A thigh cuff on a worn lifting frame needs its lining. The cuff steadies the leg's strut and pulls on the thigh with about 100 N.

Looking down the limb, the inside of the cuff is two half circles of radius 78 mm joined by 24 mm flats, one on the outer side and one on the inner. A stiff shell, 92 mm high, backs the outer and rear part; its edges must not touch the leg. A 50 mm hook-and-loop strap closes the rest and runs over the outside of your part. On the inner flat it must stay at its height and not creep down.

Leave the front open by at least 50 mm, so that the strap can draw in on thinner legs. The edge will be bound with 9 mm tape. It is worn all day against work trousers and gets washed. Self-adhesive hook tape in the shell holds it by its cloth, so that it peels off. Behind it, in the middle of the outer flat, the heads of two M4 screws stand 2.2 mm out of the shell. 120 a year.

Foam 5 mm thick, bought with cloth on both faces, is cut flat and simply wraps round the limb. It needs no mould and can be washed. It gives way to the two screw heads, and 2.8 mm of foam is left over them before the leg presses on it.

The blank is 452 mm long. Bent to an inner radius of 73 mm inside the cuff, it covers both flats, the whole rear and part of the front, and leaves about 68 mm open.

It is 120 mm high, so it stands 14 mm past the shell above and below and keeps the hard edges off the leg. The corners have a radius of 18 mm, which leaves 9 mm at the inner edge of the binding, enough for the tape to turn without a pleat.

On the inner flat a patch of hook tape, 64 × 66 mm, is sewn to the outside along four rows of stitches, 2 mm inside its edge. It is taller than the 50 mm strap, grips it across its full width and keeps it at its height.

CAD program (build123d, mm):

```python
"""Thigh pad, bent as it is worn. The limb runs along y; the origin is the middle of the pad's end on the inner side of the limb, on the face toward the leg."""

import functools
import math
from collections import namedtuple
from itertools import pairwise
from build123d import *

LEFT = 1
Cuff = namedtuple("Cuff", "radius height shell_height front rear gap slots")
THIGH_CUFF = Cuff(78, 120, 92, 34, 98, (62, 128), (4, 7))
CALF_CUFF = Cuff(58, 110, 80, 25, 88, (51, 84), (2, 6))
CUFF_FLAT = 24
CUFF_SCREW_Z = 8
SHELL_T, CUFF_PAD_T, SHELL_FRONT, SHELL_REAR, END_BAR, STRAP_SLOT = 2.5, 5, 28, 22, 10, 5
CUFF_STRAP_W, CUFF_LOOP_SPAN, CUFF_LOOP_BAR, CUFF_TAB_SPAN, CUFF_LOOP_TURN, STRAP_END = 50, 13, 3, 27, 35, 50
PATCH_L, PATCH_H = 60, 62                        # stitch rows of the hook tape on the pad, which keeps the strap in place
VENT_W, VENT_L, VENT_PITCH = 3.5, 14, 8
STITCH_W = 0.8
STITCH_DEPTH = 0.3
CLOTH_T = 1
BINDING_W = 9
SEAM_GAP = 0.8
WEB_T = 1.5
LOOP_R = 2
SEWN_LAP = 20
PLY_GAP = 0.5
JOGGLE = 45
JOGGLE_R = 2
CLEAR = {4: 4.5, 5: 5.5, 6: 6.6, 8: 9}


def sin(degrees):
    return math.sin(math.radians(degrees))


def cos(degrees):
    return math.cos(math.radians(degrees))


def frame(origin, z_dir, x_dir=None):
    """A place with its z along z_dir, and its x as near to x_dir as can be."""
    z = Vector(z_dir).normalized()
    return Location(Plane(origin, x_dir=x_dir and Vector(x_dir) - z * z.dot(Vector(x_dir)), z_dir=z))


def point(place, x=0, y=0, z=0):
    return (place * Pos(x, y, z)).position


def way(place, x=0, y=0, z=0):
    return (point(place, x, y, z) - place.position).normalized()


Bend = namedtuple("Bend", "line angle radius allowance centre")
Flat = namedtuple("Flat", "start shift fold")


class Blank:
    """A blank that runs along +x with its underside on z = 0. Positive bends fold up.

    run: (flat before the bend, angle, inner radius, skew); tail: the flat after the last bend;
    veer: (from, radius) where its middle line curves to the left; side mirrors skews and veer.
    """

    def __init__(self, thickness, run=(), tail=0, veer=None, side=LEFT):
        self.thickness, self.tail, self.veer, self.side = thickness, tail, veer, side
        self.place, self.bends, self.straights, self.flats = Location(), [], [], [Flat(0, Location(), Location())]
        for step in run:
            self.bend(*step)

    def k(self, radius):
        return 0.38 if radius <= self.thickness else 0.43 if radius <= 3 * self.thickness else 0.5

    def allowance(self, angle, radius):
        return math.radians(abs(angle)) * (radius + self.k(radius) * self.thickness)

    def spine(self, s):
        if not self.veer or s <= self.veer[0]:
            return Pos(s, 0)
        start, radius = self.veer[0], self.side * self.veer[1]
        return Pos(start, radius) * Rot(0, 0, math.degrees((s - start) / radius)) * Pos(0, -radius)

    def fold(self, line, angle, radius, start, shift=Location()):
        allowance, centre = self.allowance(angle, radius), radius + self.thickness if angle > 0 else -radius
        turn = line * Pos(0, 0, centre) * Rot(0, -angle, 0) * Pos(-allowance, 0, -centre) * line.inverse()
        self.bends.append(Bend(line, angle, radius, allowance, centre))
        self.flats.append(Flat(start, shift, self.flats[-1].fold * turn))

    def bend(self, straight, angle, radius, skew=0):
        start, allowance = self.flats[-1].start + straight, self.allowance(angle, radius)
        along = allowance / cos(skew)
        self.straights.append(straight)
        self.fold(self.spine(start + along / 2) * Rot(0, 0, self.side * skew) * Pos(-allowance / 2, 0), angle, radius, start + along)
        return self

    def aim(self, straight, heading, radius):
        """A bend after which the strap runs along heading."""
        to = way(self.on(-1).inverse(), *heading)
        skew = math.degrees(math.atan(to.Y / (to.X - 1)))
        return self.bend(straight, math.degrees(math.atan2(to.Z, to.X * cos(skew) + to.Y * sin(skew))), radius, self.side * skew)

    def land(self, face, radius):
        """A bend after which the strap lies on the plane of face."""
        local = self.on(-1).inverse() * face
        up = way(local, z=1)
        skew = math.degrees(math.atan(up.Y / up.X))
        angle = math.degrees(math.atan2(-up.X * cos(skew) - up.Y * sin(skew), up.Z))
        trial = Blank(self.thickness, [(0, angle, radius, skew)])
        return self.bend((local.position - trial.on(1).position).dot(up) / up.X, angle, radius, self.side * skew)

    def mark(self, flat, s=0):
        """The place in the flat blank that lies s after the start of that flat."""
        return self.flats[flat].shift * self.spine(self.flats[flat].start + s)

    def on(self, flat, s=0):
        """The same place on the underside of the bent and fitted piece."""
        return self.place * self.flats[flat].fold * self.mark(flat, s)

    def end(self, flat):
        return self.on(flat, [*self.straights, self.tail][flat])

    def fit(self, flat, s, place):
        """Moves the piece so that this place of it lies at place."""
        self.place = place * (self.flats[flat].fold * self.mark(flat, s)).inverse()
        return self

    def layer(self, thickness, height, climb=None):
        """A second layer round the same bends, its underside so high above this one's; in the square bend numbered climb it rises on to its own first turn."""
        other, shift = Blank(thickness, (), self.tail, self.veer, self.side), Location()
        other.place, other.straights = self.place * Pos(0, 0, height), self.straights
        for index, ((line, angle, _, allowance, centre), flat) in enumerate(zip(self.bends, self.flats[1:])):
            rise = (thickness + PLY_GAP) * (index == climb)
            height += rise
            radius = centre - height - thickness if angle > 0 else height - centre
            after = shift * line * Pos(other.allowance(angle, radius) - allowance - rise, 0) * line.inverse()
            other.fold(shift * line, angle, radius, flat.start, after)
            shift = after
        return other

    @property
    def length(self):
        return self.mark(-1, self.tail).position.X


def laced(start, posts, end, thickness):
    """Webbing in the plane z = 0, sewn round an end bar of that thickness at start, and led to end round posts: (centre, radius), positive for a turn to the left."""
    stops = [(start, 0), *((centre, radius + WEB_T * (radius > 0)) for centre, radius in posts), (end, 0)]
    legs = []
    for (a, ra), (b, rb) in pairwise(stops):
        span = Vector(b.X - a.X, b.Y - a.Y)
        legs.append((math.degrees(math.atan2(span.Y, span.X) - math.asin((rb - ra) / span.length)), math.sqrt(span.length ** 2 - (rb - ra) ** 2)))
    run = [(length, (after - before) % math.copysign(360, radius), abs(radius)) for ((before, length), (after, _)), (_, radius) in zip(pairwise(legs), posts)]
    heading = legs[0][0]
    return looped(run, legs[-1][1], END_BAR, thickness / 2).fit(-1 - len(run), 0, frame(start, (-sin(heading), cos(heading), 0), (cos(heading), sin(heading), 0)))


def rolled(zone, bend, floor, top):
    """One bend, between two heights in the stock: a sector of a drum, trimmed to the part of the blank that lies in it."""
    def lift(p, z):
        turn = bend.angle * p.X / bend.allowance
        return Vector((bend.centre - z) * sin(turn), p.Y, bend.centre - (bend.centre - z) * cos(turn))

    box = zone.bounding_box()
    spare = 0 if abs(zone.area - bend.allowance * box.size.Y) < 0.001 else 1
    low, high = box.min.Y - spare, box.max.Y + spare
    section = Face(Wire.make_polygon([(0, low, floor), (0, high, floor), (0, high, top), (0, low, top)]))
    drum = Solid.revolve(section, abs(bend.angle), Axis((0, 0, bend.centre), (0, -bend.angle, 0)))
    if not spare:
        return drum
    knives = []
    for edge in zone.edges():
        steps = max(8, int(abs(bend.angle) * edge.bounding_box().size.X / bend.allowance / 8))
        points = [edge @ (i / steps) for i in range(steps + 1)]
        if min(max(abs(p.X - end) for p in points) for end in (0, bend.allowance)) > 0.0001:
            rails = [Edge.make_spline([lift(p, z) for p in points], parameters=list(range(steps + 1))) for z in (floor - 0.3, top + 0.3)]
            knives.append(Face.make_surface_from_curves(*rails))
    inside = lift(inner_point(zone), (floor + top) / 2)
    return next(bit for bit in drum.split(Compound(knives), keep=Keep.ALL) if bit.is_inside(inside))


def inner_point(face):
    corners, triangles = face.tessellate(0.1)
    a, b, c = max(([corners[i] for i in triangle] for triangle in triangles), key=lambda t: (t[1] - t[0]).cross(t[2] - t[0]).length)
    return (a + b + c) / 3


def bend_zone(bend):
    return Face.make_rect(bend.allowance, 170, Plane(bend.line * Pos(bend.allowance / 2, 0)))


def bent(blank, outline, layer=None):
    """The piece that this outline gives when it is cut from the blank's stock and bent; layer: only between these two heights."""
    bits, (floor, top) = [], layer or (0, blank.thickness)
    for face in outline.cut(*map(bend_zone, blank.bends)).faces():
        before = [point(bend.line.inverse(), *inner_point(face)).X < 0 for bend in blank.bends]
        bits.append(Solid.extrude(face, (0, 0, top - floor)).moved(blank.flats[[*before, True].index(True)].fold * Pos(0, 0, floor)))
    for bend, flat in zip(blank.bends, blank.flats):
        for zone in (outline.intersect(bend_zone(bend)) or Compound()).faces():
            bits.append(rolled(zone.moved(bend.line.inverse()), bend, floor, top).moved(flat.fold * bend.line))
    with BuildPart() as piece:
        add(bits[0].fuse(*bits[1:], tol=0.0001) if len(bits) > 1 else bits[0])
    return piece.part


def stitched(blank, outline, seams):
    """A bent piece with a line of stitches sunk into its outer face along each seam."""
    skin = (blank.thickness - STITCH_DEPTH, blank.thickness + STITCH_DEPTH)
    rows = [bent(blank, Face(Wire([seam]).offset_2d(STITCH_W / 2)), skin) for seam in seams]
    with BuildPart() as piece:
        add(bent(blank, outline))
        add(rows, mode=Mode.SUBTRACT)
    return piece.part


def box_seams(middle, length, height):
    """Four rows of stitches, which stop just short of the corners."""
    corners = [point(middle, x * length / 2, y * height / 2) for x, y in ((-1, -1), (1, -1), (1, 1), (-1, 1), (-1, -1))]
    return [Edge.make_line(a + (b - a).normalized(), b - (b - a).normalized()) for a, b in pairwise(corners)]


def joggle(radius):
    """The slant that brings the ply behind a fold down on to the strap, and the length of strap that this takes."""
    arcs = 2 * JOGGLE_R + WEB_T
    slant = (2 * radius - PLY_GAP - arcs * (1 - cos(JOGGLE))) / sin(JOGGLE)
    return slant, arcs * sin(JOGGLE) + slant * cos(JOGGLE)


def looped(run, tail, bar=3, radius=LOOP_R, lap=SEWN_LAP, side=LEFT):
    """Webbing whose start is folded round a bar of that width and lapped back on the run; where the first straight is too short, the lap lies beyond the first bend."""
    slant, step = joggle(radius)
    straight, angle, inner, skew = (*run[0], 0)[:4] if run else (tail, 0, 0, 0)
    room = straight - bar - step
    lead = [(lap, -JOGGLE, JOGGLE_R)] if room >= lap else [(lap, -angle, inner - math.copysign(WEB_T + PLY_GAP, angle), -skew), (room, -JOGGLE, JOGGLE_R)]
    return Blank(WEB_T, [*lead, (slant, JOGGLE, JOGGLE_R), (bar, 180, radius), *run], tail, side=side)


def closed_tab(span, radius, lap):
    """A ring of webbing round two bars span apart; its ends overlap on the outer side, and are sewn there."""
    return Blank(WEB_T, [(span - 2, 180, radius + (WEB_T + PLY_GAP) / 2), (span, 180, radius)], lap)


Wrap = namedtuple("Wrap", "shell pad binding tab loop strap")


@functools.cache
def cuff_wrap(cuff):
    """The layers of a cuff round the limb's axis z; its outer side is toward +y."""
    outside = lambda radius: frame((0, radius, 0), (0, 1, 0), (1, 0, 0))
    shell = Blank(SHELL_T, [(SHELL_REAR, -cuff.rear, cuff.radius), (CUFF_FLAT, -cuff.front, cuff.radius)], SHELL_FRONT).fit(1, CUFF_FLAT / 2, outside(cuff.radius))
    inner = cuff.radius - CUFF_PAD_T
    pad = Blank(CUFF_PAD_T, [(6, cuff.gap[1] - 180, inner), (CUFF_FLAT, -180, inner), (CUFF_FLAT, -cuff.gap[0], inner)], BINDING_W + 1.5).fit(2, CUFF_FLAT / 2, outside(inner))
    bar = CUFF_LOOP_BAR / 2
    tab = closed_tab(CUFF_TAB_SPAN, bar, CUFF_TAB_SPAN - 2).fit(1, 0, shell.on(0, END_BAR) * Rot(0, 0, 180) * Pos(0, 0, -WEB_T))
    loop = tab.end(1) * Pos(0, 0, WEB_T + bar) * Rot(0, CUFF_LOOP_TURN, 0)
    tip = lambda s, z: point(shell.on(2, SHELL_FRONT + s), z=z)
    front, rear, first = Vector(CUFF_FLAT / 2, 0), Vector(-CUFF_FLAT / 2, 0), cuff.radius + CLOTH_T
    second = first + WEB_T + SEAM_GAP
    posts = [(tip(7, -WEB_T - 10), -10), (front, -first), (rear, -first), (point(loop, CUFF_LOOP_SPAN), bar), (rear, second), (front, second)]
    end = point(Pos(front) * Rot(0, 0, STRAP_END - 90), second + WEB_T, 8)
    return Wrap(shell, pad, pad.layer(CLOTH_T, CUFF_PAD_T), tab, loop, laced(tip(-END_BAR, -WEB_T), posts, end, CUFF_LOOP_BAR))


START = (Align.MIN, Align.CENTER)


def webbing(blank, width):
    with BuildSketch() as flat:
        Rectangle(blank.length, width, align=START)
    return blank, flat.face()


def padding(blank, height, corner):
    with BuildSketch() as flat:
        RectangleRounded(blank.length, height, corner, align=START)
    return blank, flat.face()


def butt_seam(blank, width):
    """Where the two ends of a rim meet."""
    with Locations((blank.length, 0)):
        Rectangle(2 * width + 2, SEAM_GAP, mode=Mode.SUBTRACT)


def binding(blank, height, corner):
    """The tape round a pad's edge, as one flat rim"""
    with BuildSketch() as flat:
        RectangleRounded(blank.length, height, corner, align=START)
        with Locations((BINDING_W, 0)):
            RectangleRounded(blank.length - 2 * BINDING_W, height - 2 * BINDING_W, corner - BINDING_W, align=START, mode=Mode.SUBTRACT)
        butt_seam(blank, BINDING_W)
    return blank, flat.face()


def vents(middle, columns, rows):
    """A field of slots that lets air through a shell."""
    with Locations(middle):
        with GridLocations(VENT_PITCH, VENT_L + 6, columns, rows):
            SlotOverall(VENT_L, VENT_W, rotation=90, mode=Mode.SUBTRACT)


def bend_middle(blank, index):
    return blank.bends[index].line * Pos(blank.bends[index].allowance / 2, 0)


def cuff_shell_pattern(cuff):
    blank = cuff_wrap(cuff).shell
    with BuildSketch() as flat:
        RectangleRounded(blank.length, cuff.shell_height, 12, align=START)
        with Locations((END_BAR + STRAP_SLOT / 2, 0), (blank.length - END_BAR - STRAP_SLOT / 2, 0)):
            RectangleRounded(STRAP_SLOT, CUFF_STRAP_W + 4, 1.5, mode=Mode.SUBTRACT)
        with Locations(*(blank.mark(1, CUFF_FLAT / 2) * Pos(0, y) for y in (-CUFF_SCREW_Z, CUFF_SCREW_Z))):
            Circle(CLEAR[4] / 2, mode=Mode.SUBTRACT)
        vents(bend_middle(blank, 1), cuff.slots[0], 2)
        vents(blank.mark(1, -VENT_PITCH * (cuff.slots[1] / 2 + 0.5)), cuff.slots[1], 2)
    return blank, flat.face()


def cuff_pad_pattern(cuff):
    return padding(cuff_wrap(cuff).pad, cuff.height, 18)


def cuff_pad_seams(cuff):
    return box_seams(cuff_wrap(cuff).pad.mark(1, CUFF_FLAT / 2), PATCH_L, PATCH_H)


def cuff_binding_pattern(cuff):
    return binding(cuff_wrap(cuff).binding, cuff.height, 18)


def cuff_strap_pattern(cuff):
    return webbing(cuff_wrap(cuff).strap, CUFF_STRAP_W)


def make_cuff_shell(cuff):
    return bent(*cuff_shell_pattern(cuff))


def make_cuff_pad(cuff):
    return stitched(*cuff_pad_pattern(cuff), cuff_pad_seams(cuff))


def make_cuff_binding(cuff):
    return bent(*cuff_binding_pattern(cuff))


def make_cuff_strap(cuff):
    return bent(*cuff_strap_pattern(cuff))


shells, pads, bindings, straps = ({cuff: make(cuff) for cuff in (THIGH_CUFF, CALF_CUFF)} for make in (make_cuff_shell, make_cuff_pad, make_cuff_binding, make_cuff_strap))

result = pads[THIGH_CUFF]
```
